- Needed: 180 a year, three to each robot arm.
- Closes the end of a rectangular arm tube and joins it to a sheet-metal web, while servo leads pass through.
- Datum: the tube's end face, on its centre line; mm.
- Tube: 37.6 × 17.6 inside, with a 3.4 hole in each narrow side, 5 from the end.
- Web: 1.9 thick, flat against the tube's end. Holes of 2.9 at (±11.5, 5.2) and (±4.95, −4.95). Opening: an 8 mm round at the centre joined to a 16 × 8.6 window centred at (0, 3.2), with cut edges.
- Leads: up to four, each threaded through with its 9.9 × 5.75 plug on.
- Bending between web and tube: 0.72 N m.
- The web must come off for repair; the tube need not.

The shape has holes on three sides and a stepped opening, and no mould would pay at 180 a year, so it is printed in PETG.

The body is 37.3 × 17.3 mm and goes 20 mm into the tube. The 0.15 mm gap all round is for epoxy, so that the plug bears over its whole length. Behind an 8 mm floor it is cut away to two prongs 22 mm apart, which leaves room for the leads.

The web is held by four M2.5 heat-set inserts, because it has to come off. The two rows are 10.15 mm apart, so 0.72 N m pulls 71 N on a row, or 35 N a screw. An M3 insert on each narrow side takes the tube's screws.

A collar 1.9 mm high fills the web's opening with 0.15 mm of play. It locates the plug and covers the cut edge. Its 0.9 mm wall leaves a window 13.9 × 6.5 mm, which passes a lead's plug.

The model, in CadQuery:

```python
"""Tube plug."""

import math
import cadquery as cq

INSERT_OVER = 1  # an insert's hole is this much wider than its thread
INSERT_DEPTH = 6
LEAD_IN, SMALL_LEAD_IN = 0.5, 0.3
SHEET_T = 1.9
WEB_BORE = 8
WEB_PCD = 14
WINDOW_L, WINDOW_W, WINDOW_Y, WINDOW_R = 16, 8.6, 3.2, 2  # behind the web's bore; it passes a lead's plug beside the other leads
WEB_FRONT = WEB_PCD / 2 * math.sin(math.radians(45))  # both front holes take a screw
WEB_BACK_X, WEB_BACK_Y = 11.5, 5.2
WEB_SCREWS = [(WEB_BACK_X, WEB_BACK_Y), (-WEB_BACK_X, WEB_BACK_Y), (-WEB_FRONT, -WEB_FRONT), (WEB_FRONT, -WEB_FRONT)]
TUBE_W = 40
TUBE_H = 20
TUBE_WALL = 1.2
TUBE_SCREW_AT = 5  # from each end
PLUG_PLAY = 0.15  # filled with epoxy, so that the plug bears on the tube over its whole length
PLUG_W, PLUG_H = TUBE_W - 2 * (TUBE_WALL + PLUG_PLAY), TUBE_H - 2 * (TUBE_WALL + PLUG_PLAY)
PLUG_L, PLUG_FLOOR, PLUG_GAP, PLUG_R = 20, 8, 22, 0.6
COLLAR_PLAY, COLLAR_WALL = 0.15, 0.9  # locates the plug in the web's window and keeps the leads off its edge


def insert_hole(thread):
    """The hole for a heat-set insert, down from its lead-in at z = 0."""
    r = (thread + INSERT_OVER) / 2
    return (
        cq.Workplane("XZ")
        .polyline([(0, 0), (r + SMALL_LEAD_IN, 0), (r, -SMALL_LEAD_IN), (r, -INSERT_DEPTH), (0, -INSERT_DEPTH)])
        .close()
        .revolve(360, (0, 0), (0, 1))
    )


def lead_window(inset, bottom, top):
    """The bore in a web, and the window that opens behind it, from bottom to top."""
    base = cq.Workplane("XY", origin=(0, 0, bottom))
    bore = base.circle(WEB_BORE / 2 - inset).extrude(top - bottom)
    window = (
        base.center(0, WINDOW_Y)
        .rect(WINDOW_L - 2 * inset, WINDOW_W - 2 * inset)
        .extrude(top - bottom)
        .edges("|Z")
        .fillet(WINDOW_R - inset)
    )
    return bore.union(window)


def spigot():
    """What goes into a tube's end, from z = 0: a lead-in, and an insert's hole on either side."""
    body = (
        cq.Workplane("XY")
        .rect(PLUG_W, PLUG_H)
        .extrude(PLUG_L)
        .edges("|Z")
        .fillet(PLUG_R)
        .faces(">Z")
        .edges()
        .chamfer(LEAD_IN)
    )
    for side in (1, -1):
        hole = insert_hole(3).rotate((0, 0, 0), (0, 1, 0), side * 90)
        body = body.cut(hole.translate((side * PLUG_W / 2, 0, TUBE_SCREW_AT)))
    return body


gap = cq.Workplane("XY", origin=(0, 0, PLUG_FLOOR)).rect(PLUG_GAP, 2 * TUBE_H).extrude(PLUG_L - PLUG_FLOOR)
plug = (
    spigot()
    .cut(gap)
    .union(lead_window(COLLAR_PLAY, -SHEET_T, 0))
    .faces("<Z")
    .edges()
    .chamfer(SMALL_LEAD_IN)
    .cut(lead_window(COLLAR_PLAY + COLLAR_WALL, -PLUG_FLOOR, PLUG_FLOOR))
)
web_hole = insert_hole(2.5).rotate((0, 0, 0), (1, 0, 0), 180)
for x, y in WEB_SCREWS:
    plug = plug.cut(web_hole.translate((x, y, 0)))

result = plug
```
